The first stage of a cryopump's refrigerator cools a radiation shield. This part collects the heat from the shield and hands it to the helium through the cylinder wall. Heights are from the face on which the shield seats, which looks down.

- Cylinder: 59 mm outside, its lower end at 8 mm height.
- Step plate: 59 mm across, from 2 to 8 mm height, closing the cylinder. Its 31 mm hub points down.
- Helium at 20 bar fills the cylinder. The cylinder and the step plate are brazed to this part, not to each other, so it holds them together and keeps the helium in.
- Gas leaves the moving displacer through ports whose centres travel from 26 to 51 mm height.
- Shield: seats over indium foil, 64 to 84 mm across, with six M4 screws on a 74 mm circle, the first at 30 degrees. They reach 7.1 mm up.
- Two sensor wires pass 36 mm from the axis, at 180 degrees, in a grommet for a 3 mm hole.
- About 30 W at 65 to 80 K, in high vacuum.
- 600 are needed a year.

Heat has to spread from a flat face to a length of cylinder with little loss, so this is one piece of OFHC copper, turned from bar and brazed on in a vacuum furnace.

The sleeve reaches 52 mm height, just past the highest port centre, so copper backs nearly all of the wall that the cold gas washes. It is 66 mm outside and 3.5 mm thick. Carrying 30 W half way up costs about 30 x 22 mm / (500 W/m K x 682 mm²) = 1.9 K, with copper's conductivity at 80 K. The sleeve also holds the step plate against the helium: 2 N/mm² x 2734 mm² = 5.5 kN, or 8 MPa over its 682 mm², and soft copper yields at 30 MPa or more.

The flange is 84 mm across, as wide as the foil, and 8 mm thick. The M4 screws end inside it, with 7.1 mm of thread, or 1.8 diameters. Brazing leaves the copper soft, but stripping the thread would still take about 55 mm² x 150 MPa = 8 kN, and a stainless M4 screw breaks at about 6 kN.

The 59.05 mm bore stops 2 mm above the seating face, at a lip with a 56 mm hole. The step plate lies on this lip, so only copper faces the foil. The 3 mm wire hole falls midway between two screws.

CAD program (OpenSCAD, mm):

```openscad
// First station. The step plate lies on its inner lip, so the shield seats on copper alone.

$fn = 192;

M4 = 4;
SNUG = 0.05;
CYLINDER_1_D = 59;
STATION_T = 8;
STEP_T = 6;
STATION_1_D = 84;
SLEEVE_1 = [66, 44];  // diameter, length
STATION_1_PCD = 74;
SHIELD_HOLE = 56;
WIRE_HOLE = 3;
WIRE_AT = [-36, 0];

eps = 0.01;

// Places on a bolt circle.
function bolt_circle(pcd, count, start = 0) =
    [for (k = [0 : count - 1])
        let (a = start + 360 * k / count)
        pcd / 2 * [cos(a), sin(a)]];

SHIELD_SCREWS = bolt_circle(STATION_1_PCD, 6, 30);

// Holes through the station's flange.
module flange_holes(places, d) {
    for (place = places)
        translate([place[0], place[1], -eps])
            cylinder(d = d, h = STATION_T + 2 * eps);
}

difference() {
    union() {
        cylinder(d = STATION_1_D, h = STATION_T);
        cylinder(d = SLEEVE_1[0], h = STATION_T + SLEEVE_1[1]);
    }

    translate([0, 0, -eps])
        cylinder(d = SHIELD_HOLE, h = STATION_T + SLEEVE_1[1] + 2 * eps);

    // Bore for the cylinder and the step plate, down to the inner lip
    translate([0, 0, STATION_T - STEP_T])
        cylinder(d = CYLINDER_1_D + SNUG, h = SLEEVE_1[1] + STEP_T + eps);

    flange_holes(SHIELD_SCREWS, M4);
    flange_holes([WIRE_AT], WIRE_HOLE);
}
```
